- Turns air pressure into rod force in a 50 mm bore, over a 5 mm stroke.
- Datum: face of the front rubber stop, with the rod fully out and the piston touching it. Rearwards is positive.
- Rod: 20 mm, ending in a shoulder at 2, then an M10 x 1 stud to 16 (2.5 mm relief, 0.7 mm tip chamfer). It is tightened with a spanner.
- Rear rubber stop at 17. Both stops are rings 42 x 26. Behind the rear one is a 24 mm well, from 19 to 22.3.
- Bought seal 50 x 41 for a 3 mm groove; guide band 50 x 47 x 4. The full bore starts at 1.1.
- Forces: 1,963 N at 10 bar, 5.8 kN in stops. The rod's load presses the band with 146 N; the bush that shares it lies in front.
- Quantity: 3,000 a year. Low moving mass wanted.

The stops are 17 mm apart and the stroke takes 5, so the piston is 12 mm long. That alone is short for the rod's thread. A 22 mm hub, 4 mm long, runs into the rear well and brings the engagement to 10.8 mm. It also has 17 mm flats to hold the piston while the rod is tightened. A 20 mm pilot, 2 mm deep, centres the rod.

Turned 6061-T6 keeps the moving mass low, but bare aluminium mustn't rub the bore. The body is therefore 49.4 mm across and rides on the band, whose 46.9 mm groove leaves 0.1 mm of play. The band goes behind the seal, further from the bush, which lowers its load, and it enters the bore first and centres the seal. A 2 mm land in front keeps the seal within the full bore at the end of the stroke.

The part in CadQuery (millimetres):

```python
"""Piston. Piston with grooves for its seal and its guide band; its front face is at z = 0"""

import cadquery as cq

BORE = 50
STROKE = 5
EDGE = 0.3  # broken edges of the turned pieces
LENGTH = 43
SEAT_DEPTH = 8.2  # a cover's rim stops here while its circlip is fitted
CLIP_GROOVE_WIDTH = 2.2
LIP = 2  # body face to circlip groove
FRONT_SPIGOT, REAR_SPIGOT = 4.5, 3.5  # their lengths
RECESS_DEPTH = 1
BUMPER_THICKNESS = 2
FLATS = 17  # 17 mm spanner
TAIL_D = 10
PISTON_D = 49.4  # rides on its guide band, 0.25 clear of the bore on the loaded side
PISTON_CHAMFER = 0.6
PILOT_D, PILOT_DEPTH = 20, 2  # centres the rod
HUB_D, HUB_LENGTH = 22, 4
HUB_FLAT_LENGTH = 3.8  # for the same spanner as the rod
SEAL_GROOVE_D, SEAL_GROOVE_WIDTH = 41, 3  # for a 50 x 41 piston seal
BAND_GROOVE_D, BAND_GROOVE_WIDTH = 46.9, 4.1  # for a 50 x 47 x 4 guide band, with 0.1 play in the bore
FRONT_LAND, MIDDLE_LAND = 2, 1.5  # ahead of the seal, and between seal and band
CLIP_THICKNESS = 2  # GB 893.1, size 52, which goes in round a shaft of up to 38
COVER_DEPTH = LIP + CLIP_THICKNESS
CLIP_GROOVE_END = LIP + CLIP_GROOVE_WIDTH
RIM = SEAT_DEPTH - CLIP_GROOVE_END
FRONT_FLOOR, REAR_FLOOR = (RIM + spigot - RECESS_DEPTH for spigot in (FRONT_SPIGOT, REAR_SPIGOT))
FRONT_STOP = COVER_DEPTH + FRONT_FLOOR + BUMPER_THICKNESS
REAR_STOP = LENGTH - COVER_DEPTH - REAR_FLOOR - BUMPER_THICKNESS
PISTON_FRONT = FRONT_STOP + STROKE
PISTON_LENGTH = REAR_STOP - PISTON_FRONT
SEAL_MIDDLE = FRONT_LAND + SEAL_GROOVE_WIDTH / 2
BAND_MIDDLE = FRONT_LAND + SEAL_GROOVE_WIDTH + MIDDLE_LAND + BAND_GROOVE_WIDTH / 2

top = PISTON_LENGTH + HUB_LENGTH
piston = (
    cq.Workplane("XY")
    .circle(PISTON_D / 2)
    .extrude(PISTON_LENGTH)
    .edges("%CIRCLE")
    .chamfer(PISTON_CHAMFER)
    .faces(">Z")
    .workplane()
    .circle(HUB_D / 2)
    .extrude(HUB_LENGTH)
    .faces(">Z")
    .edges()
    .chamfer(EDGE)
)

for diameter, width, middle in ((SEAL_GROOVE_D, SEAL_GROOVE_WIDTH, SEAL_MIDDLE), (BAND_GROOVE_D, BAND_GROOVE_WIDTH, BAND_MIDDLE)):
    groove = (
        cq.Workplane("XY", origin=(0, 0, middle - width / 2))
        .circle(BORE / 2)
        .circle(diameter / 2)
        .extrude(width)
    )
    piston = piston.cut(groove)

piston = piston.faces("<Z").workplane(origin=(0, 0, 0)).cboreHole(TAIL_D, PILOT_D, PILOT_DEPTH)
piston = piston.faces("<Z").edges(cq.selectors.RadiusNthSelector(0)).chamfer(EDGE)
# Both ends of the tail's hole
piston = piston.edges("%CIRCLE").edges(cq.selectors.RadiusNthSelector(0)).chamfer(EDGE)

# Spanner flats on the hub
flats = (
    cq.Workplane("XY", origin=(0, 0, top))
    .pushPoints([(0, FLATS), (0, -FLATS)])
    .rect(HUB_D, FLATS)
    .extrude(-HUB_FLAT_LENGTH)
)

result = piston.cut(flats)
```
